Guide rods run across an opening in a worktop, and each needs a support at its rear end.

- Datum: worktop z = 0, rod axis x = 0, face toward the opening y = 0.
- The rod is Ø12, its axis at z = 46. It enters 7.5 mm past y = 0 and is kept in place from its other end.
- One M5 screw comes up through the worktop at x = 0, y = 10, and rises 10.4 mm.
- Two of the rods are only 20 mm apart, and each has its own support.
- Worst load: 100 N by hand on the rod close to this end, in any direction across it.
- Indoor use. Three per workstation, 600 a year.

Neighbouring rods set the width. At a spacing of 20 mm, posts 18 mm wide leave 2 mm between them, and still 3 mm of metal on each side of the rod. The post is 20 mm deep and 58 mm high, which leaves 6 mm above the bore.

A sideways 100 N at the rod's height makes 4.6 N m. The post would tip about the edge of its foot, 9 mm from the screw, so the screw holds 4.6 / 0.009 = 510 N. One M5 does that, with 10.4 mm of it in a thread 15 mm deep.

The rod's seat is reamed to Ø12.02 and 8 mm deep. It is blind, so that the rod has an end stop and needs no set screw. The post is sawn from flat 6061 bar and its foot is faced, because a foot out of square would tilt the rod's seat. It is tumbled and left bright.

CAD program (CadQuery, mm):

```python
"""Rod post. Here y = 0 is the screw's axis, in the middle of the post; the face toward the opening lies at y = -10."""

import cadquery as cq

SEAT_LEAD_IN = 0.3
ROD_SEAT = 8
WELL_ROD = 12
WELL_ROD_Z = 46
ROD_POST = (18, 20, 58)


def make_rod_post():
    post = cq.Workplane("XY").box(*ROD_POST, centered=(True, True, False))

    # Close bores, with a lead-in.
    post = (
        post.faces("<Y")
        .workplane(origin=(0, -ROD_POST[1] / 2, WELL_ROD_Z))
        .hole(WELL_ROD + 0.02, ROD_SEAT)
        .faces("<Y")
        .edges("%CIRCLE")
        .chamfer(SEAT_LEAD_IN)
    )

    return post.faces("<Z").workplane(origin=(0, 0, 0)).hole(5, 15)


result = make_rod_post()
```
